Surround and carry a 272 x 168 x 9 mm touch tablet on the front of a gel imager, where a hand presses it with up to 30 N and wipes it with water or 70% ethanol. Measured forward from the casing's front plane, up from the bench and sideways from the centre, the tablet's glass is centred 44 mm out and 420 mm up and leans back 9.3°, with its power button on the right edge at 469 mm. Two 34 mm wide straps behind it hang on the casing, with screw holes 115 mm each side at 303 and 508 mm, their front faces 5 mm out; the casing's front rises from 276 mm, just above a door that swings out, to a roof at 525 mm, with a 14 mm radius on the edge between them; the casing also takes screws 60 mm each side at 296 mm, and a roof cover 300 mm wide and 545 mm high begins 12.5 mm behind the front plane; 600 a year.

A tablet that is pressed with 30 N needs a frame in front and firm points for the straps behind. Both come in one injection moulding of painted ABS V0, with 3 mm walls and sides drafted by 1.5°.

The window is about 243 x 143 mm, so it laps the tablet's border by some 14 mm at the sides and 12 mm above and below. Ribs locate all four edges, with about 0.4 mm of play where they come closest. They run front to back, along the mould's pull.

Four bosses take the straps. A push near a corner of the screen lands on one strap close to its end, so a single screw can see nearly the whole 30 N. A 3.5 x 16 mm screw bites 10.5 mm, which is π x 3.5 x 10.5 = 115 mm² of ABS in shear, at only 30/115 = 0.26 MPa.

The two screws into the casing sit in 8 mm wells that open under the nose, out of sight from above but within a driver's reach from the front. Each well has a 3 mm floor that bears on the casing. A notch at the right edge lets a finger reach the power button.

The part in build123d (millimetres):

```python
"""Bezel."""

from functools import cache
from math import cos, radians, tan
from build123d import *

FRONT = (-1, 0, 0)
BACK = (1, 0, 0)
LEFT = (0, 1, 0)
SIDES = (-1, 1)
PILOT = 2.8
TAPPING_CLEAR = 3.9
BOSS = 7
DEPTH = 303
HALF = 190
TOP = 530
SKIRT = 12
SKIN = 3
DRAFT = 1
SLOPE = tan(radians(DRAFT))
BROW = 276
JAMB = 34
JAMB_TOP = 263
TOE_X = 4
TOE_TOP = 22.5
BEZEL_HALF, BEZEL_SEAM, BEZEL_NOSE, BEZEL_TILT, APRON_X = 150, 12, (-63.5, 319), 9.3, -10
NOTCH_Z = (457, 486)
TABLET, TABLET_UP, TABLET_PLAY = (272, 168, 9), 103, 0.4
STRAP_X = -4.25
STRAP_Y = 115
STRAP_Z = (303, 508)
T = 1.5


def aim(x, y, z, way):
    """The place of a fastener whose head looks along way."""
    return Location(Plane((x, y, z), z_dir=way))


def within(places, inner):
    """Each of the inner places at each of the places."""
    return [a * b for a in places for b in inner]


def sunk(places, depth):
    """The places, moved along their shanks."""
    return within(places, [Pos(Z=-depth)])


def behind(screws, grip):
    """The places of the nuts that these screws reach through a grip."""
    return within(sunk(screws, grip), [Rot(X=180)])


ON_SCREEN = Pos(BEZEL_NOSE[0], 0, BEZEL_NOSE[1]) * Rot(Y=BEZEL_TILT) * Location(Plane((0, 0, TABLET_UP), LEFT, BACK))
TABLET_AT = ON_SCREEN * Pos(Z=SKIN)
STRAP_SCREWS = [aim(STRAP_X + T / 2, s * STRAP_Y, z, BACK) for z in STRAP_Z for s in SIDES]
BEZEL_SCREWS = [aim(-SKIN, s * 60, 296, FRONT) for s in SIDES]  # in wells under the bezel's nose


def box(x, y, z):
    """A block between two x, two y and two z."""
    (x0, x1), (y0, y1), (z0, z1) = sorted(x), sorted(y), sorted(z)
    return Solid.make_box(x1 - x0, y1 - y0, z1 - z0, Plane((x0, y0, z0)))


def prism(plane, corners, start, end, inset=0, taper=0):
    """An outline of corners (u, v) or (u, v, radius), extruded along the plane's normal."""
    with BuildPart() as part:
        with BuildSketch(plane.offset(start)) as outline:
            Polygon(*[c[:2] for c in corners], align=None)
            for u, v, radius in (c for c in corners if len(c) == 3):
                fillet(outline.vertices().sort_by_distance((u, v))[0], radius)
            if inset:
                offset(amount=-inset, kind=Kind.INTERSECTION)
        extrude(amount=end - start, dir=plane.z_dir, taper=taper)
    return part.part


def bores(places, d, depth, above=0):
    """Holes down the shanks of fasteners."""
    return [p * Pos(Z=-depth) * Solid.make_cylinder(d / 2, depth + above) for p in places]


def bosses(places, long, d=BOSS):
    """Drafted bosses, their tips at the places."""
    return [p * Pos(Z=-long) * Solid.make_cone(d / 2 + long * SLOPE * 0.55, d / 2, long) for p in places]


def pilots(places, deep, step=0):
    """Drafted pilot holes for thread-forming screws; deep ones clear the screw down to a step."""
    cone = lambda d, top, bottom: Pos(Z=-bottom) * Solid.make_cone(d / 2 - (bottom - top) * SLOPE * 0.55, d / 2, bottom - top)
    hole = cone(PILOT, step, deep) + cone(TAPPING_CLEAR + 0.2, 0, step) if step else cone(PILOT, 0, deep)
    return [p * hole for p in places]


STRAP_BOSSES = sunk(STRAP_SCREWS, T)
STRAP_PILOTS = pilots(STRAP_BOSSES[:2], 19.5, 4) + pilots(STRAP_BOSSES[2:], 26, 4)
BEZEL_WELLS = bosses(behind(BEZEL_SCREWS, 0), 40, 8)


def tapered(half, x, draft):
    """A plan that is half wide at x and narrows toward the front by the draft."""
    at = lambda u: half - (x - u) * tan(radians(draft))
    return prism(Plane.XY, [(-100, -at(-100)), (400, -at(400)), (400, at(400)), (-100, at(-100))], -50, 600)


@cache
def sleeve(inset=0):
    """The housing's body, or its room at an inset of one wall; it runs on past the rims."""
    top = lambda x: TOP - (DEPTH - x) * SLOPE
    side = [(TOE_X, -20), (DEPTH + 20, -20), (DEPTH + 20, top(DEPTH + 20)), (0, top(0), 14), (0, BROW), (JAMB, JAMB_TOP), (JAMB, TOE_TOP), (TOE_X, TOE_TOP - 0.5)]
    with BuildPart() as part:
        add(prism(Plane.XZ, side, -200, 200, inset))
        add(tapered(HALF - inset, DEPTH, DRAFT), mode=Mode.INTERSECT)
        if not inset:
            fillet([e for f in part.faces() if abs(f.normal_at().Y) > 0.9 for e in f.edges() if e.center().Z > 0 and e.center().X < DEPTH], 1.5)
        add(prism(Plane.XZ, [(-10, -30), (-10, SKIRT), (DEPTH + 30, SKIRT - 3.2), (DEPTH + 30, -30)], -200, 200), mode=Mode.SUBTRACT)
    return part.part


def screen_x(z, depth=0):
    """Where the bezel's sloping front lies at a height, or a plane so deep behind it."""
    return BEZEL_NOSE[0] + (z - BEZEL_NOSE[1]) * tan(radians(BEZEL_TILT)) + depth / cos(radians(BEZEL_TILT))


@cache
def bezel_body(inset=0):
    side = [(30, 273), (30, 548), (screen_x(540), 540, 19), (*BEZEL_NOSE, 14)]
    with BuildPart() as part:
        add(prism(Plane.XZ, side, -200, 200, inset))
        add(tapered(BEZEL_HALF - inset, BEZEL_SEAM, 1.5), mode=Mode.INTERSECT)
        fillet([e for f in part.faces() if abs(f.normal_at().Y) > 0.9 for e in f.edges() if e.center().X < 20], 7 - inset)
        apron = [(-BEZEL_HALF + 8, BROW + 1, 4), (BEZEL_HALF - 8, BROW + 1, 4), (BEZEL_HALF - 8, 302), (-BEZEL_HALF + 8, 302)]
        add(prism(Plane.YZ, apron, 1, APRON_X + inset, inset, taper=2))
    return part.part


def button_notch(wall=0):
    """The notch at the tablet's power button, or the wall round it."""
    low, high = NOTCH_Z[0] - wall, NOTCH_Z[1] + wall
    plane = Plane(Pos(screen_x(low), -TABLET[0] / 2 - 0.3) * Rot(Z=-2) * Pos(X=-screen_x(low)) * Rot(X=90))
    return prism(plane, [(-60, low - 1.5), (screen_x(low, 14 + wall), low, 1.5 + wall), (screen_x(high, 14 + wall), high, 1.5 + wall), (-60, high + 1.5)], 0, 30)


def tablet_ribs():
    """Ribs along the pull that locate the tablet on all four edges."""
    rib = lambda y, z, at: prism(Plane.YZ, [(y[0], z[0]), (y[1], z[0]), (y[1], z[1]), (y[0], z[1])], screen_x(at, 0), screen_x(at, 10), taper=DRAFT)
    side, half = TABLET[0] / 2 + TABLET_PLAY, TABLET[1] / 2 + TABLET_PLAY
    low, high = (TABLET_AT * Pos(0, -half, 6)).position.Z, (TABLET_AT * Pos(Y=half)).position.Z
    return ([rib((s * side, s * BEZEL_HALF), (z - 1, z + 1), z) for s in SIDES for z in (365, 440)]
            + [rib((y - 1, y + 1), z, z[0]) for y in (-80, 80) for z in ((low - 8, low), (high, high + 8))])


with BuildPart() as part:
    add(bezel_body())
    add(bezel_body(SKIN), mode=Mode.SUBTRACT)
    for inner in [button_notch(SKIN), *tablet_ribs(), *bosses(STRAP_BOSSES, 36), *bosses(behind(BEZEL_SCREWS, SKIN), 36, 13)]:
        add(inner & bezel_body(SKIN / 2))
    add([*STRAP_PILOTS, *BEZEL_WELLS, *bores(BEZEL_SCREWS, TAPPING_CLEAR, SKIN), button_notch()], mode=Mode.SUBTRACT)
    with BuildSketch(Plane.YZ.offset(-70)):  # the screen's window
        with Locations((0, TABLET_AT.position.Z)):
            RectangleRounded(TABLET[0] - 28, TABLET[1] - 26, 3)
    extrude(amount=60, taper=DRAFT, mode=Mode.SUBTRACT)
    add([sleeve(), box((BEZEL_SEAM, 50), (-200, 200), (0, 600))], mode=Mode.SUBTRACT)

result = part.part
```
